- Front of a hand-pulled cabinet drawer, two per cabinet, 400 a year. It covers the slides beside the tray and gives the hand its grip.
- Datum: the cabinet's front plane at mid-width, at the bottom of this drawer's 112.5 mm space.
- Posts stand 321 mm to each side. The next drawer's front starts 2 mm above this space.
- The tray's end is 13.5 mm behind the plane. It has upright flanges from 285 to 301 mm out on both sides, and its floor's underside is 3.5 mm up.
- The grip may stand out by 10 mm at most, as people pass close by.
- Load: 250 N of pull by one hand when the drawer is locked.
- Bare hands, often oily.

A separate handle would stand out further than 10 mm or need a recess, so the sheet's own upper edge becomes the grip. It is folded over and down to a lip that slopes forwards at 30 degrees from the wall. The lip is 24 mm high, leaves 15 mm for the fingers at its open edge, and stands less than 5 mm in front of the cabinet. It runs the full width, so the drawer can be pulled anywhere.

The gap narrows upwards and keeps the fingers low, so the pull is taken at the lip's edge, 24 mm below the fold. A 100 mm wide hand that pulls with 250 N there gives 250 × 24 / (100 × 1.52² / 6) = 156 MPa in 1.52 mm DC01. This steel may yield from 140 MPa, so the sheet's surface can just begin to give at the fold. The lip doesn't fold open: that takes the whole thickness at yield, or 140 × (100 × 1.52² / 4) / 24 = 337 N.

The front is 638 mm wide, 2 mm clear of each post, and 3 mm clear of the front above. A 16 mm flange at the bottom goes under the tray's floor for spot welds. The blank is laser cut, brushed so that the lip's edge is blunt, and folded; coating follows welding.

The lip's two lower corners are cut to a radius of 5 mm in the blank. Square ones would stand out where bare hands and people passing an open drawer meet them.

CAD program (CadQuery, mm):

```python
"""Front 100."""

import math
import cadquery as cq

SKIN = 1.52
EDGE_BREAK = 0.25  # coated sheets too large to tumble are brushed on both sides before folding; drawn where a hand meets the edge
ZONE = 900
STEPS = 16
PITCH = ZONE / STEPS
FRONT_Y, FRONT_HALF, FRONT_GAP = 12, 319, (2, 1)
LIP, LIP_ANGLE, LIP_CORNER = 28, 30, 5
TRAY_FLANGE = 16
TRAY_Y = FRONT_Y + SKIN
TRAY_Z = FRONT_GAP[0] + SKIN

steps = 2

top, angle = steps * PITCH - FRONT_GAP[1], math.radians(LIP_ANGLE)
bend_y, bend_z = TRAY_Y - 2 * SKIN, top - 2 * SKIN  # the centre of the lip's bend


def lip_point(radius, along):
    """A point on the lip: radius from the centre of its bend, and along from the end of the bend."""
    return (
        bend_y - radius * math.cos(angle) - along * math.sin(angle),
        bend_z + radius * math.sin(angle) - along * math.cos(angle),
    )


straight = LIP - 2 * SKIN
front = (
    cq.Workplane("YZ")
    .moveTo(TRAY_Y + TRAY_FLANGE, TRAY_Z)
    .lineTo(TRAY_Y + SKIN, TRAY_Z)
    .tangentArcPoint((TRAY_Y, TRAY_Z + SKIN), relative=False)
    .lineTo(TRAY_Y, bend_z)
    .tangentArcPoint(lip_point(2 * SKIN, 0), relative=False)
    .lineTo(*lip_point(2 * SKIN, straight))
    .lineTo(*lip_point(SKIN, straight))
    .lineTo(*lip_point(SKIN, 0))
    .tangentArcPoint((FRONT_Y, bend_z), relative=False)
    .lineTo(FRONT_Y, TRAY_Z + SKIN)
    .tangentArcPoint((TRAY_Y + SKIN, FRONT_GAP[0]), relative=False)
    .lineTo(TRAY_Y + TRAY_FLANGE, FRONT_GAP[0])
    .close()
    .extrude(FRONT_HALF, both=True)
)

# the lip's lower corners, which hands and passers-by meet
front = front.faces("<Y").edges("not |X").fillet(LIP_CORNER)

# the cut edges along both skins, but for the short edges at corners
result = (
    front.faces("<X or >X or <Y or >Y")
    .edges()
    .filter(lambda e: e.geomType() == "LINE" and e.Length() > 5)
    .chamfer(EDGE_BREAK)
)
```
